Behind the frame of our quadcopter hangs a small tail that carries the radio receiver and takes the blow in a backward crash. You have its left wall; 300 a year.

Zero is on the floor under the frame's centre, x left, y aft, z up. The wall hangs on a 5 mm upright post at x = 10.5, y = 79.5, above a plate whose top is at z = 14 and whose end is at y = 85. From z = 25 upward the post belongs to the antenna holder, which presses down on your part and, above your wall, reaches back to y = 91.5.

Two 5 mm cross posts end against your inner face at x = 10, with M3 threads in their ends, at (y, z) = (95, 21.5) and (110.9, 13.05). A tray sits between the walls on these posts. The part must push on by hand and stay on in a crash.

A tail that is hit from behind should fold and spring back, so the wall is moulded in TPU, 2.5 mm thick.

It hangs on the upright post by a sleeve 9 mm across and 11 mm high, which fills the space between the plate and the antenna holder. The bore is 4.8 mm, so it stretches 0.2 mm over the post. It grips without a screw, and the holder above keeps it from riding up.

Behind the plate's end the wall drops to z = 7 and runs back to y = 116, past the rear cross post, so soft material takes a knock before the post does. Two 3.5 mm holes pass the screws into the cross posts. The outer edges are rounded by 0.6 mm. The wall also has a raised pad on its outer face, a 4.5 mm eye and a small tie slot. The pad's front and lower edges stay at least 0.7 mm inside the wall's outline, because the flat face begins 0.6 mm in. A pad that ran almost to the outline would overhang the rounded edge by about 0.5 mm, which leaves a thin slit under the pad that a mould can't release cleanly.

CAD program (CadQuery, mm):

```python
"""Left tail side."""

import math
import cadquery as cq

FOOT_T = 5.5
ARM_T = 6
PLATE_T = 2.5
Z_ARM = FOOT_T
Z_MOTOR = Z_ARM + ARM_T
Z_DECK = Z_MOTOR + PLATE_T
M3_LOOSE = 3.5
BLEND = 0.6  # on the edges of soft pieces
SQUEEZE = 0.2  # how much smaller the sleeve's bore is than the post
TAIL_X, TAIL_Y = 10.5, 79.5
POST_D = 5
SLEEVE_D = 9
Z_SPLIT = 25
SLEEVE_BORE = POST_D - SQUEEZE
TRAY_W, SIDE_T, TRAY_Y, TRAY_Z, TRAY_SLOPE, TRAY_PITCH = 20, 2.5, 95, 21.5, 28, 18
TAIL_SIDE = [(82, Z_DECK, 0), (86, Z_DECK, 0), (89.5, 7, 1), (111.5, 7.5, 2), (116.2, 14.7, 2), (115, 18.2, 1), (94.5, 28.7, 1), (90, Z_SPLIT, 1), (82, Z_SPLIT, 0)]
TAIL_BOSS = [(87.3, 13, 0.5), (89.9, 7.8, 1), (98.1, 7.9, 0.5), (95.5, 13, 1)]  # at least 0.7 inside the wall's outline, so that it stands clear of the rounded edge
TAIL_EYE, TAIL_EYE_D, TIE_SLOT = (101, 12), 4.5, (91.8, 10)


def turned(u, v, angle):
    a = math.radians(angle)
    return u * math.cos(a) - v * math.sin(a), u * math.sin(a) + v * math.cos(a)


def plate(rows, x, thickness):
    """A flat plate, from x outwards, through rows of (y, z, corner radius)."""
    body = cq.Workplane("YZ", origin=(x, 0, 0)).polyline([row[:2] for row in rows]).close().extrude(thickness)
    for y, z, radius in rows:
        if radius:
            corner = cq.selectors.NearestToPointSelector((x + thickness / 2, y, z))
            body = body.edges("|X").edges(corner).fillet(radius)
    return body


CROSS_POSTS = [(TRAY_Y + dy, TRAY_Z + dz) for dy, dz in ((0, 0), turned(TRAY_PITCH, 0, -TRAY_SLOPE))]

wall = plate(TAIL_SIDE, TRAY_W / 2, SIDE_T).faces(">X").edges().fillet(BLEND)
boss = plate(TAIL_BOSS, TRAY_W / 2 + SIDE_T, 1.2)
sleeve = (
    cq.Workplane("XY", origin=(TAIL_X, TAIL_Y, Z_DECK))
    .circle(SLEEVE_D / 2)
    .circle(SLEEVE_BORE / 2)
    .extrude(Z_SPLIT - Z_DECK)
)
holes = (
    cq.Workplane("YZ", origin=(TRAY_W / 2, 0, 0))
    .pushPoints(CROSS_POSTS)
    .circle(M3_LOOSE / 2)
    .pushPoints([TAIL_EYE])
    .circle(TAIL_EYE_D / 2)
    .pushPoints([TIE_SLOT])
    .slot2D(3.6, 1.8)
    .extrude(2 * SIDE_T)
)

result = wall.union(boss).union(sleeve).cut(holes)
```
